- Closes an output bearing seat of a gearbox where the shaft comes out. It holds the bearing cup endways, carries the shaft seal and lets grease in.
- Datum: the outer face of the shim it is screwed against.
- Housing: 125 mm bore, split level with the shaft, six M10 threads on a 158 mm circle. One thread is straight above the shaft, so none lies on the split.
- The cup's back is 14 mm inside the datum. It needs support near its outer edge; the rollers and cage need free space.
- Bearing thrust: up to 4 kN outward.
- Seal: 65 × 85 × 10 mm, on a 65 mm shaft land. The 63.5 mm coupling end starts 30 mm outside the datum and must stay free.
- Grease enters through an M6 nipple, reachable from outside with everything assembled.
- Dusty room; housing up to 100 °C.
- Build quantity: 50 a year, two per gearbox.

One turned piece does all three jobs. It is S235, cut from a sawn slice; at 50 a year that needs no pattern.

A 124.95 mm spigot enters the bore with 0.05 mm play and reaches 14 mm to the cup. It is hollowed to 112 mm, so it presses only on the cup's outer edge and leaves room for grease in front of the rollers. The thrust is light for the screws: 4 / 6 = 0.7 kN each.

The flange is 192 mm across and 12 mm thick. The hollow runs 9 mm into it, so a radial hole at mid-thickness opens straight into the grease. The nipple screws into the rim, between two screws, and stays within reach.

Outside, a tapered boss carries the 85 mm seal seat. The seal sits 0.5 mm below its face, against a 3.5 mm web with a 71 mm hole, 3 mm clear of the shaft all round. The boss ends 23 mm from the shim, 7 mm short of the coupling end.

CAD program (FreeCAD, mm):

```python
"""Open retainer."""

import math

import FreeCAD as App
import Part
from FreeCAD import Vector

PITCH = {4: 0.7, 6: 1, 8: 1.25, 10: 1.5, 12: 1.75, 20: 2.5, 40: 1.5}
OUT_BEARING = (70, 125, 33.25, 31, 27)
OUT_SEAL = (65, 85, 10)
SEAL_SINK = 0.5
RETAINER_T = 12
SPIGOT_PLAY = 0.05
SCREWS = 6
SCREW_CLEAR = 11
OUT_RETAINER_D, OUT_CIRCLE, OUT_BOSS_D, OUT_NOSE_D, OPEN_H = 192, 158, 128, 100, 23
OUT_SPIGOT = 14
OUT_RECESS_D = 112
OUT_RECESS_Z = 9
OUT_SEAL_Z = OPEN_H - OUT_SEAL[2] - SEAL_SINK
NIPPLE_M = 6
NIPPLE_DEPTH = 8


def disc(d, z0, z1):
    return Part.makeCylinder(d / 2, abs(z1 - z0), Vector(0, 0, min(z0, z1)))


def taper(d0, d1, z0, z1):
    return Part.makeCone(d0 / 2, d1 / 2, z1 - z0, Vector(0, 0, z0))


def rims(part, *places):
    """The circular edges at these (diameter, z) places."""
    return [e for e in part.Edges if isinstance(e.Curve, Part.Circle) for d, z in places
            if abs(e.Curve.Radius - d / 2) < 0.01 and (e.Curve.Center - Vector(0, 0, z)).Length < 0.01]


def screw_circle(d):
    angles = [math.radians(90 + i * 360 / SCREWS) for i in range(SCREWS)]
    return [Vector(d / 2 * math.cos(a), d / 2 * math.sin(a), 0) for a in angles]


NIPPLE_SEAT = Vector(OUT_RETAINER_D / 2, 0, RETAINER_T / 2)
INWARD = Vector(-1, 0, 0)

spigot_d = OUT_BEARING[1] - SPIGOT_PLAY
retainer = disc(OUT_RETAINER_D, 0, RETAINER_T).multiFuse([
    disc(spigot_d, -OUT_SPIGOT, 0),
    taper(OUT_BOSS_D, OUT_NOSE_D, RETAINER_T, OPEN_H),
]).removeSplitter()
retainer = retainer.makeFillet(8, rims(retainer, (OUT_BOSS_D, RETAINER_T), (OUT_NOSE_D, OPEN_H)))
retainer = retainer.cut(disc(OUT_SEAL[1], OUT_SEAL_Z, OPEN_H))  # H8 seat of the lip seal
retainer = retainer.cut(disc(OUT_SEAL[0] + 6, -OUT_SPIGOT, OPEN_H))
retainer = retainer.makeChamfer(1, rims(retainer, (OUT_SEAL[1], OPEN_H)))
retainer = retainer.makeFillet(2, rims(retainer, (OUT_RETAINER_D, RETAINER_T)))
retainer = retainer.makeChamfer(1, rims(retainer, (spigot_d, -OUT_SPIGOT)))
retainer = retainer.cut(disc(OUT_RECESS_D, -OUT_SPIGOT, OUT_RECESS_Z))  # grease room

for p in screw_circle(OUT_CIRCLE):
    retainer = retainer.cut(Part.makeCylinder(SCREW_CLEAR / 2, RETAINER_T, p))

retainer = retainer.cut(Part.makeCylinder(NIPPLE_M / 2, NIPPLE_DEPTH, NIPPLE_SEAT, INWARD))
retainer = retainer.cut(Part.makeCylinder((NIPPLE_M - PITCH[NIPPLE_M]) / 2,
                                          (OUT_RETAINER_D - OUT_RECESS_D) / 2 + 1, NIPPLE_SEAT, INWARD))

result = retainer
Part.show(result)
```
